We need the cover that joins the three legs of a folding easel at the top and carries the two front-leg pivots. The datum is midway between those pivots, at the legs' mid-depth.

- Front legs: 25 mm square, on 5 mm rivets running front to back, 32 mm each side. They end 10 mm above the rivets and swing 17° outward.
- A hinge bracket inside, 86 mm wide and 20 mm high, is held by the same rivets. Its tips end 25 mm behind the datum and need a wall to rest on.
- Rear leg: 25 mm wide, in the middle, pivoted 5 mm behind and 2 mm below the datum. It can swing back to 40°.
- A board leans in front. Nothing, including 1.5 mm rivet heads, may stand over 18.5 mm ahead of the datum.

Each rivet takes about 70 N sideways. Indoor use, hands touch it, 30,000 a year.

Four walls and a top from one blank suit a press tool at this volume, so I use 1.5 mm DC01, tumbled and powder coated. The end walls fold back from the front wall, and the back wall folds down from the top. The end walls keep seams of 0.3 mm to the back wall and about 1 mm to the top. The corners have 1.5 mm reliefs, and need no weld.

The front wall's inner face is 13 mm ahead of the datum, 0.5 mm clear of the legs. Its outer face is at 14.5 mm, so the rivet heads end at 16 mm, inside the limit. The back wall's inner face is at 25 mm, where the bracket's tips rest.

The end walls slant 13°, roughly with the open legs, and clear them by about 4 mm at the lower edge. The hood is 108 mm wide there.

At 40° the rear leg would strike the back wall's lower edge. An arch 28 mm wide and 6 mm high lets it pass.

The model, in CadQuery:

```python
"""Hood."""

import cadquery as cq
from math import cos, radians, sin, tan

TUBE = 25
LEG_X = 32  # front rivets, each side of the middle
PIVOT_HOLE = 5.3
PLAY = 0.5  # beside each face that turns freely
BRACKET_BACK = 25
HOOD_W, HOOD_LOW, HOOD_HIGH, HOOD_SLANT = 108, -10, 25, 13
HOOD_T, HOOD_R, HOOD_CORNER_R = 1.5, 1.5, 1.5
HOOD_SEAM, HOOD_RELIEF = 0.3, 1.5  # seams and reliefs at the folded corners
ARCH_W, ARCH_H = 28, 6  # in the back wall, which the rear leg thus never levers on
HOOD_FRONT = -TUBE / 2 - PLAY - HOOD_T
HOOD_BACK = BRACKET_BACK + HOOD_T
HOOD_BEND = HOOD_R + HOOD_T
HOOD_FLAT_H = HOOD_HIGH - HOOD_BEND - HOOD_LOW  # flat part of the front and back walls
HOOD_TAPER = HOOD_FLAT_H * tan(radians(HOOD_SLANT))
HOOD_TOP_X = HOOD_W / 2 - HOOD_TAPER
HOOD_FACE_X = HOOD_W / 2 - HOOD_BEND / cos(radians(HOOD_SLANT))
HOOD_NECK_X = HOOD_FACE_X - HOOD_TAPER - HOOD_RELIEF
HOOD_END_W = HOOD_FLAT_H / cos(radians(HOOD_SLANT))
HOOD_END_L = BRACKET_BACK - HOOD_SEAM - HOOD_FRONT


def slanted_wall(y, half_width):
    """A wall with slanted ends, from y towards the back, reaching half_width to each side at its foot."""
    top = HOOD_LOW + HOOD_FLAT_H
    return (
        cq.Workplane("XZ", origin=(0, y, 0))
        .polyline([
            (-half_width, HOOD_LOW), (half_width, HOOD_LOW),
            (half_width - HOOD_TAPER, top), (-half_width + HOOD_TAPER, top),
        ])
        .close()
        .extrude(-HOOD_T)
    )


# front wall
front = slanted_wall(HOOD_FRONT, HOOD_FACE_X)

# end walls, folded back from its slanted edges
slant = radians(HOOD_SLANT)
end_plane = cq.Plane(
    origin=(HOOD_FACE_X, HOOD_FRONT, HOOD_LOW),
    xDir=(cos(slant), 0, sin(slant)),
    normal=(-sin(slant), 0, cos(slant)),
)
end = (
    cq.Workplane(end_plane)
    .moveTo(-HOOD_T, 0)
    .lineTo(0, 0)
    .tangentArcPoint((HOOD_BEND, HOOD_BEND), relative=False)
    .lineTo(HOOD_BEND, HOOD_END_L)
    .lineTo(HOOD_R, HOOD_END_L)
    .lineTo(HOOD_R, HOOD_BEND)
    .tangentArcPoint((0, HOOD_T), relative=False)
    .lineTo(-HOOD_T, HOOD_T)
    .close()
    .extrude(HOOD_END_W)
)
below = cq.Workplane("XY", origin=(0, 0, HOOD_LOW - HOOD_BEND)).box(
    2 * HOOD_W, 2 * HOOD_W, HOOD_BEND, centered=(True, True, False)
)
end = end.cut(below)

# top and back wall
neck = (
    cq.Workplane("YZ")
    .moveTo(HOOD_FRONT, HOOD_LOW)
    .lineTo(HOOD_FRONT, HOOD_HIGH - HOOD_BEND)
    .tangentArcPoint((HOOD_FRONT + HOOD_BEND, HOOD_HIGH), relative=False)
    .lineTo(HOOD_FRONT + 2 * HOOD_BEND, HOOD_HIGH)
    .lineTo(HOOD_FRONT + 2 * HOOD_BEND, HOOD_HIGH - HOOD_T)
    .lineTo(HOOD_FRONT + HOOD_BEND, HOOD_HIGH - HOOD_T)
    .tangentArcPoint((HOOD_FRONT + HOOD_T, HOOD_HIGH - HOOD_BEND), relative=False)
    .lineTo(HOOD_FRONT + HOOD_T, HOOD_LOW)
    .close()
    .extrude(HOOD_NECK_X, both=True)
)
top = (
    cq.Workplane("YZ")
    .moveTo(HOOD_FRONT + HOOD_BEND, HOOD_HIGH)
    .lineTo(HOOD_BACK - HOOD_BEND, HOOD_HIGH)
    .tangentArcPoint((HOOD_BACK, HOOD_HIGH - HOOD_BEND), relative=False)
    .lineTo(HOOD_BACK, 0)
    .lineTo(HOOD_BACK - HOOD_T, 0)
    .lineTo(HOOD_BACK - HOOD_T, HOOD_HIGH - HOOD_BEND)
    .tangentArcPoint((HOOD_BACK - HOOD_BEND, HOOD_HIGH - HOOD_T), relative=False)
    .lineTo(HOOD_FRONT + HOOD_BEND, HOOD_HIGH - HOOD_T)
    .close()
    .extrude(HOOD_TOP_X, both=True)
)
arch = (
    cq.Workplane("XY", origin=(0, HOOD_BACK, HOOD_LOW))
    .box(ARCH_W, 4 * HOOD_T, 2 * ARCH_H)
    .edges("|Y")
    .fillet(HOOD_CORNER_R)
)
back = (
    slanted_wall(BRACKET_BACK, HOOD_W / 2)
    .edges("|Y")
    .edges("<Z")
    .fillet(HOOD_CORNER_R)
    .cut(arch)
)

pivot_holes = (
    cq.Workplane("XZ")
    .pushPoints([(-LEG_X, 0), (LEG_X, 0)])
    .circle(PIVOT_HOLE / 2)
    .extrude(HOOD_W, both=True)
)

result = (
    front
    .union(end)
    .union(end.mirror("YZ"))
    .union(neck)
    .union(top)
    .union(back)
    .cut(pivot_holes)
)
```
